Oil and coolant emulsion splash a motor's terminal box, and its joint has to stay tight after repeated opening.

- Both halves are painted aluminium with flat rims, 60 × 94 mm outside with 3 mm corner radii.
- The base's rim is 3 mm wide, the cover's wall 1.8 mm.
- Four M3 screws pass through the joint 24.5 mm either side of the centre one way and 41.5 mm the other. Around them, solid corner blocks of the cover reach 11.5 mm in from each edge, with 5 mm rounds.
- The screws are small, so the seal must close under a light load.
- One to a pump; 3,000 pumps a year.

Nitrile rubber withstands oil and emulsion. A flat frame cut from 1 mm sheet with a steel-rule die is enough for two flat rims, and it can be lifted off and used again.

The frame is 3 mm wide, as wide as the base's rim. Along most of the sides only the cover's 1.8 mm wall presses on it. This keeps the squeezed area small, so four M3 screws can press it from 1 mm to about 0.8 mm.

At the corners it widens to follow the blocks and surrounds each screw. The 3.4 mm holes keep 3.8 mm of rubber toward the outer edges, so the corners do not tear when the cover is opened, and liquid that creeps down a screw has to pass the rubber to get into the box.

The model, in build123d:

```python
"""Cover gasket."""

from build123d import *

CLEAR = {3: 3.4, 4: 4.5, 5: 5.5, 8: 9}  # clearance holes, by screw
BOX = (60, 94)
BOX_R = 3
LID_GASKET = 1
NOTCH = 10
LID_SCREWS = (BOX[0] - NOTCH - 1, BOX[1] - NOTCH - 1)
CORNER = (NOTCH + 1.5, 5)  # the screws' corner blocks, and their radius
GASKET_W = 3


def box_outline(inset=0):
    with BuildSketch() as s:
        RectangleRounded(BOX[0] - 2 * inset, BOX[1] - 2 * inset, BOX_R)
    return s.sketch


def box_corners(size, radius):
    with BuildSketch() as s:
        with GridLocations(*BOX, 2, 2):
            RectangleRounded(2 * size, 2 * size, radius)
    return s.sketch


with BuildPart() as p:
    with BuildSketch():
        add(box_outline())
        with BuildSketch(mode=Mode.SUBTRACT):
            add(box_outline(GASKET_W))
            add(box_corners(*CORNER), mode=Mode.SUBTRACT)
        with GridLocations(*LID_SCREWS, 2, 2):
            Circle(CLEAR[3] / 2, mode=Mode.SUBTRACT)
    extrude(amount=LID_GASKET)

result = p.part
```
